Cooks lower 10 kg of pasta into a pot in this strainer, lift it out to drain within 15 s, or steam food in it above the water. The pot has a 300 mm bore, a 318 mm flat rim with a 4 mm radius at its inner edge, and a floor 286.5 mm below that rim; steaming needs at least 40 mm of room there.

A lid with a 298 mm wall, 12 mm deep, and a 318 mm flange must close the strainer's own mouth. Two handle plates, 34 mm high and curved to 302 mm, must sit outside, above the pot's rim; each lifts 64 N, 207 mm from the strainer's axis. Pieces of 6 mm must stay in. The press makes at most 200 holes per operation, the complete set may stand 430 mm high, and 10,000 are needed yearly.

The handle plates set the top. A collar 49.5 mm high leaves 35 mm of straight wall between its bends for a 34 mm plate. Its 300 mm bore and 318 mm rim take the lid.

Below the collar, a rolled bead 309 mm across rests on the pot's rim. Its underside slopes 30° off level, so it cannot wedge. A 298 mm step centres the insert with 1 mm of play a side, and a 12 mm cone leads it in. The cup, 286 mm across, leaves 7 mm all round for water and hangs 235 mm deep, 51.5 mm above the pot's floor.

It is 1 mm 304, drawn and then pierced, as holes in the blank would tear. The press limit gives 168 holes in the floor and 200 in the wall. At 5 mm they hold back the food, and the floor alone drains plain water in about 6 s. All stay clear of the bends.

CAD program (CadQuery, mm):

```python
"""Insert. The underside of its floor lies at z = 0, the top of the pot's rim at z = CUP_DEPTH."""

from math import cos, radians, sin, tan
import cadquery as cq

BODY_R = 151  # outside of pot and collar; the mouth is the 30 cm cookware size
RIM_R = 159
RIM_BEND = 3  # under the rim
RIM_EDGE = 0.3  # the trimmed edge of each rim and of the lid is broken above and below
POT_T = 1
INSERT_T = 1
COLLAR_H = 49.5  # above the pot's rim
BEAD_R = 154.5
BEAD_CREST, BEAD_H = 5, 9  # its upper flank, above the pot's rim
BEAD_BEND = 4
BEAD_STOCK = 3  # the collar is drawn so much taller, and rolling the bead takes it up
SEAT_SLOPE = 30  # blunt, so that it can't wedge
SPIGOT_R = 149  # insert and lid: 1 mm of play a side in either mouth
SPIGOT_H = 16
LEAD_H = 12  # cone from the cup to the spigot
CUP_R = 143
CUP_DEPTH = 235  # below the pot's rim
CUP_HEEL = 15
HOLE_D = 5
FLOOR_RINGS, RING_PITCH = 7, 17
WALL_ROWS, ROW_PITCH, FIRST_ROW = 10, 19, 24  # the top rows vent the gap between cup and pot
ROW_HOLES = 20  # in each row, evenly round the wall; every other row is half a step on
INSERT_H = CUP_DEPTH + COLLAR_H


def bends(points, radii, inset=0):
    """Start, middle and end of the arc at each corner of a line that lies inset to the left of the points' line."""
    arcs = []
    for before, at, after, radius in zip(points, points[1:], points[2:], radii):
        corner = cq.Vector(*at)
        back = (cq.Vector(*before) - corner).normalized()
        ahead = (cq.Vector(*after) - corner).normalized()
        inward = (back + ahead).normalized()
        half = back.getAngle(ahead) / 2
        centre = corner + inward * (radius / sin(half))
        reach = radius / tan(half)
        left_turn = ahead.cross(back).z > 0
        scale = (radius - inset if left_turn else radius + inset) / radius
        spokes = [corner + back * reach - centre, inward * -radius, corner + ahead * reach - centre]
        arcs.append([(centre + spoke * scale).toTuple()[:2] for spoke in spokes])
    return arcs


def rimmed_shell(points, radii, thickness):
    """A drawn shell that ends in a flat rim with a dressed edge."""
    rim, under_rim = points[-1]
    top = under_rim + thickness
    profile = cq.Workplane("XZ").moveTo(*points[0])
    for start, middle, end in bends(points, radii):
        profile = profile.lineTo(*start).threePointArc(middle, end)
    profile = (
        profile.lineTo(rim - RIM_EDGE, under_rim)
        .lineTo(rim, under_rim + RIM_EDGE)
        .lineTo(rim, top - RIM_EDGE)
        .lineTo(rim - RIM_EDGE, top)
    )
    for start, middle, end in reversed(bends(points, radii, thickness)):
        profile = profile.lineTo(*end).threePointArc(middle, start)
    return profile.lineTo(0, thickness).close().revolve(360, (0, 0, 0), (0, 1, 0))


def insert_shell(rim=RIM_R, bead=True):
    """The insert without its holes; without the bead, and taller by its stock, as it leaves the last draw."""
    slope, rim_round = radians(SEAT_SLOPE), RIM_BEND + POT_T

    def seat(r):  # the cone that lies on the round of the pot's rim
        return r, CUP_DEPTH - rim_round + rim_round / cos(slope) + (r - BODY_R - RIM_BEND) * tan(slope)

    spigot, under_rim = CUP_DEPTH - SPIGOT_H, INSERT_H - INSERT_T + (0 if bead else BEAD_STOCK)
    cup = [(0, 0), (CUP_R, 0), (CUP_R, spigot - LEAD_H), (SPIGOT_R, spigot)]
    if bead:
        shoulder = [seat(SPIGOT_R), seat(BEAD_R), (BEAD_R, CUP_DEPTH + BEAD_CREST), (BODY_R, CUP_DEPTH + BEAD_H)]
    else:
        shoulder = [seat(SPIGOT_R), (BODY_R, CUP_DEPTH + BEAD_BEND)]
    outside = [*cup, *shoulder, (BODY_R, under_rim), (rim, under_rim)]
    radii = [CUP_HEEL, CUP_HEEL, CUP_HEEL, *[BEAD_BEND] * len(shoulder), RIM_BEND]
    return rimmed_shell(outside, radii, INSERT_T)


def floor_holes():
    holes = cq.Workplane("XY")
    for ring in range(1, FLOOR_RINGS + 1):
        holes.add(
            cq.Workplane("XY", origin=(0, 0, -2 * INSERT_T))
            .polarArray(ring * RING_PITCH, 0, 360, 6 * ring)
            .circle(HOLE_D / 2)
            .extrude(4 * INSERT_T)
        )
    return holes


def wall_holes():
    """Staggered rows all round the cup."""
    step = 360 / ROW_HOLES
    hole = cq.Solid.makeCylinder(
        HOLE_D / 2, 4 * INSERT_T, cq.Vector(-2 * INSERT_T, 0, 0), cq.Vector(1, 0, 0)
    )
    holes = cq.Workplane("XY")
    for row in range(WALL_ROWS):
        holes.add(
            cq.Workplane("XY", origin=(0, 0, FIRST_ROW + row * ROW_PITCH))
            .polarArray(CUP_R, (row % 2 + 0.5) * step / 2, 360, ROW_HOLES)
            .eachpoint(lambda place: hole.moved(place), True)
        )
    return holes


bead = True

# strainer holes
result = insert_shell(bead=bead).cut(floor_holes().add(wall_holes()))
```
